Dried carrier gas leaves a laboratory instrument at the top of its tower. This fitting brings it from a tube inside to the user's tube outside. Heights are from the top face of the metal block that carries it.

- Block: 12 mm thick, with an M10 x 1 thread right through.
- A removable cap covers the block. Its inner face is at 16.8 and its outer face at 19; its hole is 15 mm, on the same axis. The cap must lift off over this part.
- Both tubes have flared ends and M6 nuts, which need a socket 7.5 mm deep with a flat floor to seal on.
- The lower nut enters from the block's underside; the upper one needs at least 10 mm of fitting above the cap.
- Gas: up to 1 bar; the tubes' bore is 2 mm.
- It must be tightened with the cap off.
- 200 a year.

Fixing this to the block, and not to the cap, lets the cap come off without disturbing the inner tube. At 1 bar the load is slight, so acetal turned from bar will do; it also gives the flares a smooth floor.

The head is 14 mm across and passes the cap's 15 mm hole with 0.5 mm all round. It is 31 mm high and so stands 12 mm above the cap. The M10 x 1 shank is 12 mm long and ends flush with the block's underside.

Each end has an M6 socket, 7.5 mm deep. The last 2 mm are relieved to 6.2 mm, so the nut presses the flare onto the floor before it runs out of thread. A 2 mm bore joins the sockets and matches the tubes.

Two flats, 12 mm apart and 8 mm high, take a spanner at the head's foot. The cap hides them.

CAD program (build123d, mm):

```python
"""Gas outlet. Screwed into the top block. Its tube is fitted from the tower's open rear, and stays on when cap or covers come off."""

import math
from build123d import *

UP = (0, 0, 1)
DOWN = (0, 0, -1)
FRONT = (1, 0, 0)
RIGHT = (0, 1, 0)
BOTH = (-1, 1)
UNDER = (Align.CENTER, Align.CENTER, Align.MAX)


def at(x, y, z, way=UP):
    """A place on a face, whose own z points out of that face."""
    return Location(Plane((x, y, z), x_dir=RIGHT if way[0] else FRONT, z_dir=way))


def lifted(places, by):
    return [place * Pos(0, 0, by) for place in places]


FINE = 1  # pitch of the M10 x 1 thread
LEAD_IN = 0.5
GAS_M = 6
GAS_DEPTH = 7.5
GAS_RELIEF = (6.2, 2)
DRY_BORE = 2
CAP_TOP = 496
PORT_D = 14
PORT_L = 12
UNION_M = 10
UNION_SHANK = 12
OUTLET_FLATS = 12
OUTLET_FLATS_H = 8
TOP_BLOCK_Z = 465
TOP_BLOCK_T = 12
TOP_BLOCK_TOP = TOP_BLOCK_Z + TOP_BLOCK_T
OUTLET_L = CAP_TOP + PORT_L - TOP_BLOCK_TOP


def block(xs, ys, zs, mode=Mode.ADD):
    xs, ys, zs = sorted(xs), sorted(ys), sorted(zs)
    with Locations((xs[0], ys[0], zs[0])):
        Box(xs[1] - xs[0], ys[1] - ys[0], zs[1] - zs[0], align=Align.MIN, mode=mode)


def across(width):
    return -width / 2, width / 2


def holes(places, d, depth):
    with Locations(*places):
        Cylinder(d / 2, depth, align=UNDER, mode=Mode.SUBTRACT)


def gas_sockets(places):
    """The thread runs out into a relief, so that the fitting presses its flare onto the flat floor."""
    holes(places, GAS_M, GAS_DEPTH)
    holes(lifted(places, GAS_RELIEF[1] - GAS_DEPTH), *GAS_RELIEF)


def turned(profile, mode=Mode.ADD):
    """A round body about z from its half section, as (diameter, z)."""
    with BuildSketch(Plane.XZ) as section:
        Polygon(*[(d / 2, z) for d, z in profile], align=None)
    revolve(section.sketch, Axis.Z, mode=mode)


def stub_profile(m, pitch, shoulder, tip):
    """A thread from its tip back to a shoulder, with chamfer and relief."""
    way, root, relief = math.copysign(1, shoulder - tip), m - 1.5 * pitch, max(2 * pitch, 1.5)
    return [(root, tip), (m, tip + way * 0.75 * pitch), (m, shoulder - way * relief), (root, shoulder - way * relief), (root, shoulder)]


def fitting(d, length, m, shank, pilot):
    """The body of a gas fitting: M6 socket in its head, and a fine thread under it. A plain pilot can part the two; here it is 0, so there is none."""
    land = [(m, -pilot), (m, 0)] if pilot else []
    turned([(0, -shank), *stub_profile(m, FINE, -pilot, -shank), *land, (d, 0), (d, length - LEAD_IN), (d - 2 * LEAD_IN, length), (0, length)])
    gas_sockets([at(0, 0, length)])


def union(length, pilot):
    """For dried gas: a second M6 socket takes the flared FEP tube inside."""
    fitting(PORT_D, length, UNION_M, UNION_SHANK, pilot)
    gas_sockets([at(0, 0, -UNION_SHANK, DOWN)])
    holes([at(0, 0, length)], DRY_BORE, length + UNION_SHANK)


with BuildPart() as outlet:
    union(OUTLET_L, 0)
    for s in BOTH:
        block(across(PORT_D), (s * OUTLET_FLATS / 2, s * PORT_D), (0, OUTLET_FLATS_H), Mode.SUBTRACT)

result = outlet.part
```
